We need a bar across the front of a welded cart chassis, 20 a year. It ties two upright steel tubes together, and people lift the cart's front end by it, so allow 350 N upward at its middle.

Datum: the tubes' front faces, midway between them, level with the chassis top. The tubes' inner faces are 450 mm apart and run 50 mm back from the front. On each inner face a screw head, 13 mm across, sits 28 mm back and 72 mm down; leave room to weld beside it. Hands in gloves must get round the bar, so keep at least 55 mm open between it and the tubes' front plane. It may stand up to 80 mm forward. Motor leads pass over it, so keep the top 30 mm free. It lives outdoors, in mud and rain.

The bar has to stand forward of the tubes and still be welded to them, so I bend one strip into a U. Mild steel S235 welds to the tubes and takes the chassis's coating. The strip is laser-cut, 3 mm thick and 54 mm high, with two bends of 3 mm inside radius.

It is 450 mm wide outside, so the legs lie flat against the tubes' inner faces. The legs are 77 mm long. That puts the front 65 mm ahead and leaves 62 mm for the hands. The remaining 12 mm laps each tube and stops 9.5 mm short of the screw head, which leaves room for the weld.

Lifting bends the strip on edge: 350 N × 450 mm / 4 = 39 N m, over 3 × 54² / 6 = 1,458 mm³, is 27 MPa. Laid flat, the same strip would have only 81 mm³ and would yield.

CAD program (FreeCAD, mm):

```python
"""Cross member. The origin is the middle of the bar's front face, 65 mm ahead of the brief's datum and 65 mm below it.

y runs back toward the tubes and z up, so the bar's top edge lies 38 mm below the chassis top.
"""

import FreeCAD as App
import Part
from FreeCAD import Vector

CART_W = 500
TUBE = 25
INNER_W = CART_W - 2 * TUBE
MEMBER_H = 54
MEMBER_T = 3
MEMBER_LEG = 77


def rounded_block(width, front, radius):
    """Block MEMBER_LEG deep from y = front, with its two upright front edges rounded."""
    block = Part.makeBox(width, MEMBER_LEG, MEMBER_H, Vector(-width / 2, front, -MEMBER_H / 2))
    edges = [
        e for e in block.Edges
        if abs(e.CenterOfMass.z) < 1e-6 and abs(e.CenterOfMass.y - front) < 1e-6
    ]
    return block.makeFillet(radius, edges)


outer = rounded_block(INNER_W, 0, 2 * MEMBER_T)
inner = rounded_block(INNER_W - 2 * MEMBER_T, MEMBER_T, MEMBER_T)
member = outer.cut(inner)

result = member
Part.show(result)
```
